In the nose of a quadcopter, this piece is the left wall of the cage round the flight camera, and it joins floor plate to roof plate. Heights are from the floor's top, widths from the centre plane, x from the frame's middle with the nose negative. The roof's underside is 30 mm up and its front edge lies at x -80.6; M3 screws come down through it at x -77.5, -66 and -59.7, all 14 mm out. One M3 screw comes up through the floor at x -91, 14 mm out, and a 3.1 mm locating hole in the 2.5 mm floor lies at x -85.5, 14.6 mm out. The camera tilts about x -78.3, 13 mm up. A soft holder fills the space from 10 to 12.5 mm out between x -86.8 and -66.8, under a top edge that is 23.9 mm up at x -80.5, 24.6 at x -72 and 21 at x -66.8, and must plug into this wall; the camera's screws, 8 mm above and below its axis, are reached from outside. Side covers begin 17.7 mm out. It carries 5.5 N from a camera on the roof and takes hard blows in nose-first crashes. 3,000 a year.

Nose-first crashes call for a strong wall in little width, so the cheek is milled from 7075-T6 aluminium and anodised.

The wall runs from 12.5 to 16 mm out, with raised lands to 17 mm. The screws stand 14 mm out, so a 3 mm thread would leave no metal at the inner face. Bosses therefore reach in to 11 mm round the tapped holes and leave 1.5 mm of metal on that side.

A 3 mm peg, 2.2 mm long, is cut in one with the foot. It locates the cheek in the floor and takes the shear of a crash, so the foot screw only has to clamp.

The window above the camera axis receives the soft holder's plug. A sloping bar passes below it, and the space under the bar is open for the lower camera screw. Inside corners have a 1.3 mm radius for a 2.5 mm cutter. Several outer edges are bevelled at 45 degrees.

The part in CadQuery (millimetres):

```python
"""Left cheek."""

import math
import cadquery as cq

ARM_T = 5
MIDDLE_T = 2
STANDOFF_L = 23
MIDDLE_TOP = ARM_T + MIDDLE_T
ROOF = MIDDLE_TOP + STANDOFF_L
M3 = 3
PITCH = {M3: 0.5}
LEAD_IN = 0.3
CAGE_W = 14
CAGE_TOP_X = (-77.5, -59.7)
CAGE_RAIL_X, CAGE_FOOT_X = -66, -91  # these screws draw each cheek straight onto the top and bottom plates
PEG_AT = (-85.5, 14.6)
PEG_D = 3
PEG_L = 2.2
CHEEK_IN, CHEEK_OUT, CHEEK_BOSS, CHEEK_RECESS, CHEEK_R = 12.5, 17, 11, 1, 1.3
CHEEK_BROW = [(-94.3, 18.3), (-89.4, 29.8), (-82.4, 31.3)]
CHEEK_CHIN = [(-93.5, 0), (-96.8, 5.5), (-97.2, 10.2)]
CHEEK_JAW = [(-88.8, 7.9), (-83.6, 0.8)]
CHEEK_BAR = [(-85, 16.2), (-67.5, 13.5), (-68.5, 10.6), (-85.5, 13.1)]
CHEEK_THROAT = [(-92.8, 16.6), (-94.6, 11.3)]
CHEEK_EDGE = [*CHEEK_BROW, (-80.9, ROOF), (-56, ROOF), (-56, 25.3), (-62.7, 23.8), (-66, 20), (-63.8, 15.8), (-64.8, 14),
              *CHEEK_BAR[1:], *CHEEK_JAW, (-83.6, 0), *CHEEK_CHIN, *CHEEK_THROAT[::-1]]
CHEEK_WINDOW = [CHEEK_BAR[0], (-80.3, 24.2), (-72, 24.9), (-68.3, 20.9), (-69.3, 13.8)]
CHIN_CREST = [(-98, 9.9), (-90, 13.2), (-87.6, 12.3)]
RAIL_CREST = [(-54, 26.7), (-67.3, 25.2)]
CHEEK_LANDS = [  # what stands at full thickness
    [(-97, 17), (-91, 33), (-54, 33), *RAIL_CREST, (-69.3, 26.8), (-83.5, 25.2), (-88.3, 18.4)],
    [(-99, -3), *CHIN_CREST, (-88.3, 8), (-80.6, -3)],
    [(-84.2, 16.3), (-67, 13.7), (-68, 10.2), (-85, 12.8)],
]
CHEEK_BEVELS = [  # edge, depth of the 45 degree facet
    (CHEEK_BROW, 1.4), (CHEEK_CHIN[:2], 0.9), (CHIN_CREST, CHEEK_RECESS), (CHEEK_JAW, 1.1), (CHEEK_BAR[:2], 1.6), ([CHEEK_THROAT[0], (-94, 13)], 1.5),
    (RAIL_CREST, CHEEK_RECESS),
]
CHEEK_BOSSES = [  # on the inner face, round the tapped holes
    [(-81, 33), (-81, 24.1), (-72, 24.9), (-67.5, 22.2), (-54, 22.2), (-54, 33)],
    [(-99, -3), (-99, 9.6), (-87.3, 9.6), (-87.3, -3)],
]
RAIL_THREAD, RAIL_DRILL, FOOT_THREAD = 4.8, 8, 6.4


def shape(points, distance, thickness, convex=0, concave=0):
    """A polygon in x and height, extruded outward from that distance on the left side, with radii at its convex and concave corners."""
    ring = list(zip(points, points[1:] + points[:1]))
    if sum(a[0] * b[1] - a[1] * b[0] for a, b in ring) < 0:
        points = points[::-1]
    outer, inner = [], []
    for a, b, c in zip(points[-1:] + points, points, points[1:] + points[:1]):
        turn = (b[0] - a[0]) * (c[1] - b[1]) - (b[1] - a[1]) * (c[0] - b[0])
        if abs(turn) > 1e-6:
            (outer if turn > 0 else inner).append(b)
    body = cq.Workplane("XZ", origin=(0, -distance, 0)).polyline(points).close().extrude(thickness)
    for radius, corners in ((convex, outer), (concave, inner)):
        if radius and corners:
            body = (
                body.edges("|Y")
                .filter(lambda e: any(math.dist((e.Center().x, e.Center().z), p) < 1e-3 for p in corners))
                .fillet(radius)
            )
    return body


def bevel(a, b, depth, tip=0.02):
    """Cutter for a 45 degree facet along the edge from a to b."""
    length = math.dist(a, b)
    low, high = CHEEK_OUT - depth + tip, CHEEK_OUT + 0.5
    plane = cq.Plane(
        origin=((a[0] + b[0]) / 2, -low, (a[1] + b[1]) / 2),
        xDir=(b[0] - a[0], 0, b[1] - a[1]),
        normal=(0, -1, 0),
    )
    return (
        cq.Workplane(plane)
        .slot2D(length + 2 * tip, 2 * tip)
        .workplane(offset=high - low)
        .slot2D(length + 2 * (depth + 0.5), 2 * (depth + 0.5))
        .loft(ruled=True)
    )


def tap_drill_depth(thread, depth):
    return depth + 3 * PITCH[thread]


def make_left_cheek():
    """Aluminium side of the camera cage."""
    floor = CHEEK_OUT - CHEEK_RECESS
    cheek = shape(CHEEK_EDGE, CHEEK_IN, floor - CHEEK_IN, concave=CHEEK_R)
    for land in CHEEK_LANDS:
        cheek = cheek.union(shape(land, floor, CHEEK_RECESS, concave=CHEEK_R))
    for boss in CHEEK_BOSSES:
        cheek = cheek.union(shape(boss, CHEEK_BOSS, CHEEK_IN - CHEEK_BOSS))
    cheek = cheek.intersect(shape(CHEEK_EDGE, CHEEK_BOSS, CHEEK_OUT - CHEEK_BOSS, concave=CHEEK_R))
    cheek = cheek.cut(shape(CHEEK_WINDOW, CHEEK_BOSS, CHEEK_OUT - CHEEK_BOSS, convex=CHEEK_R))
    for edge, depth in CHEEK_BEVELS:
        for a, b in zip(edge, edge[1:]):
            cheek = cheek.cut(bevel(a, b, depth))

    top = cq.Workplane("XY", origin=(0, 0, ROOF))
    cheek = cheek.copyWorkplane(top).pushPoints([(x, -CAGE_W) for x in CAGE_TOP_X]).hole(M3, RAIL_DRILL)
    rail = cq.Plane(origin=(CAGE_RAIL_X, -CAGE_W, ROOF), xDir=(1, 0, 0), normal=(0, 0, 1))
    foot = cq.Plane(origin=(CAGE_FOOT_X, -CAGE_W, 0), xDir=(1, 0, 0), normal=(0, 0, -1))
    for mouth, depth in ((rail, RAIL_THREAD), (foot, FOOT_THREAD)):
        cheek = cheek.copyWorkplane(cq.Workplane(mouth)).hole(M3, depth)
        cheek = cheek.copyWorkplane(cq.Workplane(mouth)).hole(M3 - PITCH[M3], tap_drill_depth(M3, depth))

    peg = cq.Workplane("XY", origin=(PEG_AT[0], -PEG_AT[1], 0)).circle(PEG_D / 2).extrude(-PEG_L)
    return cheek.union(peg.faces("<Z").chamfer(LEAD_IN))


result = make_left_cheek()
```
